Please design the small bevel gear that a lathe chuck's key turns. Each chuck has two, so 6,000 a year. Stations (mm) are radii from the chuck's axis.

- Hub bore: 13, from 24.5 to 35. Rim bore: 30, from 63.5 to 80; the gear goes in through it and may stand out by 0.5 at most.
- Scroll, at right angles: 50 straight bevel teeth, module 2.5 and 3.35 thick at the heel, pressure angle 30°, addendum 2, dedendum 2.75, from 42 to 63. Ratio 5 to 1, backlash 0.25.
- Retaining pin: 4.9 in a 5 hole, crossing at station 71, 13 beside the gear's axis. It takes the outward thrust.
- Key: 9.85 square, corners turned to 13, 12 engaged. A spring of 15 inside and 18 outside diameter presses on the face round it.
- A cover lies 14.3 behind the axis.

The key may bring 160 N m. Running play 0.04; grease, and some chips in the socket.

160 N m at a mean pitch radius of 10.4 mm puts 15.4 kN on a tooth, so the gear is 20MnCr5, turned from bar, case-hardened and ground on its seats.

Five to one gives 10 teeth, 4.25 mm thick at the heel. They are topped at 28 mm diameter to pass the 30 mm bore and clear the cover by 0.3 mm.

A 12.96 mm pilot and a 29.96 mm journal support the teeth from both sides. The pilot carries about 8.5 kN, or 460 MPa of bending at its foot, where a 1.2 mm fillet eases the corner. A neck of 19 mm between teeth and journal lets the cutter run out.

The pin's groove is 5 mm wide with a 20.5 mm root, which leaves about 3.6 mm of wall over the socket's corners.

The socket is 10 mm square and 12 mm deep, over a hole drilled 18 mm deep for the broach's chips. The corners give about 180 mm³ of steel, and a 13 mm hole would hold only 83 mm³ under the socket, so the broach would stop on its chips short of 12 mm. The 18 mm hole gives 500 mm³ there and leaves 4.35 mm of wall in the neck, at 130 MPa of shear under 160 N m. The socket's mouth is countersunk to 14 mm, inside the spring. The flat outer end lies 1 mm below the rim at its middle, and its chamfered edge stands out 0.3 mm at two sides.

The part in build123d (millimetres):

```python
"""Pinion."""

from math import acos, asin, atan, cos, hypot, pi, radians, sin, tan
from build123d import *

EDGE = 0.5
JOURNAL_D = 30
PILOT_D = 13
PLAY = 0.04  # of the running fits
MODULE, PRESSURE_ANGLE, PINION_TEETH, SCROLL_TEETH = 2.5, 30, 10, 50  # straight bevel gears
PINION_ADDENDUM, PINION_FLANK, PINION_DEDENDUM, PINION_TOOTH = 2.4, 1.5, 2.4, 4.25  # at the heel; the flank ends so far under the pitch cone
CONE = MODULE / 2 * hypot(PINION_TEETH, SCROLL_TEETH)
PILOT_END, TOE, HEEL, JOURNAL_START, PINION_END = 25.5, 42, 62, 65, 79  # along a pinion
PILOT_FILLET, TIP_D, NECK_D = 1.2, 28, 19  # the teeth are topped at the heel, to pass the journal's bore
SQUARE, SOCKET_CORNER, SOCKET_DEPTH, SOCKET_DRILL, SOCKET_HOLE, SOCKET_MOUTH = 10, 1, 12, 10.3, 18, 14  # for a 10 mm square key; the hole takes the broach's chips
PIN_STATION = 71
PIN_OFFSET = 13
PIN_HOLE_D = 5
PIN_CLEAR = 0.25  # to the root of its groove
GROOVES = ((NECK_D, (HEEL + JOURNAL_START) / 2, JOURNAL_START - HEEL), (2 * (PIN_OFFSET - PIN_CLEAR) - PIN_HOLE_D, PIN_STATION, PIN_HOLE_D))  # root, place, width


def turned(*outline):
    """A solid of revolution about z, from its (radius, z) corners."""
    with BuildPart() as part:
        with BuildSketch(Plane.XZ):
            Polygon(*outline, align=None)
        revolve(axis=Axis.Z)
    return part.part


def cone_angle(teeth, height=0):
    """Half the angle of the cone that stands so high over a bevel gear's pitch cone at its heel."""
    return asin(teeth * MODULE / 2 / CONE) + atan(height / CONE)


def flank_ray(teeth, tooth, height, side):
    """The way from the apex along a tooth gap: on its flanks (side 1, -1), which are spherical involutes, or in its middle (0)."""
    pitch, cone = cone_angle(teeth), cone_angle(teeth, height)
    base = asin(sin(pitch) * cos(radians(PRESSURE_ANGLE)))
    at_pitch, here = [acos(cos(c) / cos(base)) / sin(base) - acos(tan(base) / tan(c)) if c > base else 0 for c in (pitch, cone)]
    turn = side * (pi / teeth - tooth / (teeth * MODULE) + here - at_pitch)
    return Vector(sin(cone) * cos(turn), sin(cone) * sin(turn), cos(cone))


def tooth_gap(teeth, tooth, addendum, flank, dedendum):
    """One gap of a straight bevel gear, with a round root."""
    across = Plane((0, 0, 0), x_dir=Vector(0, 1, 0), z_dir=flank_ray(teeth, tooth, 0, 0))
    heights = [k / 7 * (addendum + flank + EDGE) - flank for k in range(8)]

    def corner(height, side):
        ray = across.to_local_coords(flank_ray(teeth, tooth, height, side))
        return ray.X / ray.Z * distance, ray.Y / ray.Z * distance

    with BuildPart() as gap:
        for distance in (TOE - 2, JOURNAL_START + EDGE):
            with BuildSketch(across.offset(distance)):
                with BuildLine():
                    left, right = [Spline([corner(h, side) for h in heights]) for side in (1, -1)]
                    ThreePointArc(left @ 0, corner(-dedendum, 0), right @ 0)
                    Polyline(left @ 1, corner(2 * addendum, 0), right @ 1)
                make_face()
        loft(ruled=True)
    return gap.part


pilot, journal, slope = (PILOT_D - PLAY) / 2, (JOURNAL_D - PLAY) / 2, tan(cone_angle(PINION_TEETH, PINION_ADDENDUM))
gap = tooth_gap(PINION_TEETH, PINION_TOOTH, PINION_ADDENDUM, PINION_FLANK, PINION_DEDENDUM)
with BuildPart() as pinion:
    add(turned((0, PILOT_END), (pilot - EDGE, PILOT_END), (pilot, PILOT_END + EDGE), (pilot, TOE), (TOE * slope, TOE),
               (TIP_D / 2, TIP_D / 2 / slope), (TIP_D / 2, JOURNAL_START), (journal - EDGE, JOURNAL_START), (journal, JOURNAL_START + EDGE),
               (journal, PINION_END - EDGE), (journal - EDGE, PINION_END), (0, PINION_END)))
    fillet(pinion.edges().filter_by(GeomType.CIRCLE).filter_by_position(Axis.Z, TOE, TOE).sort_by(SortBy.RADIUS)[0], PILOT_FILLET)
    with BuildSketch(Plane.XZ):  # the cutter's run-out, and the groove for the retaining pin
        for root, station, width in GROOVES:
            with Locations((root / 2, station)):
                SlotOverall(journal, width, align=(Align.MIN, Align.CENTER))
    revolve(axis=Axis.Z, mode=Mode.SUBTRACT)
    with PolarLocations(0, PINION_TEETH):
        add(gap, mode=Mode.SUBTRACT)
    with Locations((0, 0, PINION_END)):
        CounterSinkHole(SOCKET_DRILL / 2, SOCKET_MOUTH / 2, SOCKET_HOLE, 90)
    with BuildSketch(Plane.XY.offset(PINION_END)):
        RectangleRounded(SQUARE, SQUARE, SOCKET_CORNER)
    extrude(amount=-SOCKET_DEPTH, mode=Mode.SUBTRACT)

result = pinion.part
```
